- Slides in one barrel of opera glasses, carries an eyepiece on top and keeps stray light out of it.
- Heights are from the top bridge's underside, upwards.
- Top bridge: bore 20.5 mm, ring 24.4 mm in diameter. The tube is clamped against it by the eyepiece's M20 x 0.5 spigot, which ends at -3.0.
- Guide: a felt ring 3 mm wide, 21.86 mm inside when free, between lips bored to 22.3 mm. The felt lies at -5 to -2 wound in and -17 to -14 wound out. The collar's top is at -1.3 wound in, its lower end at -22 wound out.
- Eye lens: f -25 mm, centred at +10. The pupil is 15 mm behind it. View: at least 1.5 m at 20 m, at 3 times, without the blurred margin.
- The tube must be held from its lower end while the eyepiece is tightened.
- Side load: 50 N on the eyepiece. 3,000 a year.

Felt rubs on the outside, so I turn the tube from 6061-T6, polish it and paint the bore black.

The sliding face is 22 mm and the thread M20, which leaves 1 mm of wall; both are cut in one chucking. A 22.3 mm band at the top, 1.2 mm long, seats on the bridge and stays out of the collar.

The length is 22.5 mm, so wound out the tube still reaches through the whole collar. Its last 1.5 mm tapers by 0.5 mm on the radius, to enter the felt without rucking it.

A lip 1 mm thick at the lower end has a 19 mm opening. Through the eye lens it looks 8.3 mm wide and 14 mm ahead, so the view is 8.3/29/3 = 0.095 rad, or 1.9 m at 20 m, but that is to the middle of the blurred margin. Without the margin, a pupil 4 mm wide sees (8.3 - 4)/29/3 = 0.049 rad, or 1.0 m: 0.5 m too little. Before the tube is made, the opening must grow to 24.5 mm, and the tube, its guide, the barrel and the middle bridge with it; the objective must grow from 30 to 34 mm clear, and its cell and the lower bridge with it. The M20 thread can stay, with the bore widening below it: where the thread ends, the light for 1.5 m is only 14.4 mm wide. Slots 1.6 mm wide and 0.8 mm deep in that end take the holding key.

CAD program (CadQuery, mm):

```python
"""Draw tube."""

import cadquery as cq

DEBURR = 0.2  # height of the slope under the band
FINE = 0.5  # pitch of the metric fine threads
EYEPIECE_M = 20
ENGAGED = 3  # length of a spigot in its thread
THREADED = ENGAGED + FINE
KEY_W, KEY_DEPTH = 1.6, 0.8  # slots for the holding key


def core(thread, pitch=FINE):
    """Radius of the bore that takes a thread."""
    return (thread - pitch) / 2


def socket(thread, mouth, end):
    """Profile of a fine inside thread from its mouth to the plain bore behind it."""
    return [(thread / 2, mouth), (thread / 2, end), (core(thread), end)]


DRAW_D, DRAW_BAND_D, DRAW_BAND_H = 22, 22.3, 1.2
DRAW_L, STOP_D, STOP_H = 22.5, 19, 1
TAPER, TAPER_L = 0.5, 1.5  # leads it into the felt
DRAW_R = DRAW_D / 2
DRAW_OUTSIDE = [(DRAW_R - TAPER, -DRAW_L), (DRAW_R, TAPER_L - DRAW_L), (DRAW_R, -DRAW_BAND_H),
                (DRAW_BAND_D / 2, DEBURR - DRAW_BAND_H), (DRAW_BAND_D / 2, 0)]
DRAW_STOP = [(core(EYEPIECE_M), STOP_H - DRAW_L), (STOP_D / 2, STOP_H - DRAW_L), (STOP_D / 2, -DRAW_L)]

key_slot = cq.Workplane("XY", origin=(0, 0, -DRAW_L)).box(2 * DRAW_D, KEY_W, 2 * KEY_DEPTH)

result = (
    cq.Workplane("XZ")
    .polyline([*DRAW_OUTSIDE, *socket(EYEPIECE_M, 0, -THREADED), *DRAW_STOP])
    .close()
    .revolve(360, (0, 0, 0), (0, 1, 0))
    .cut(key_slot)
)
```
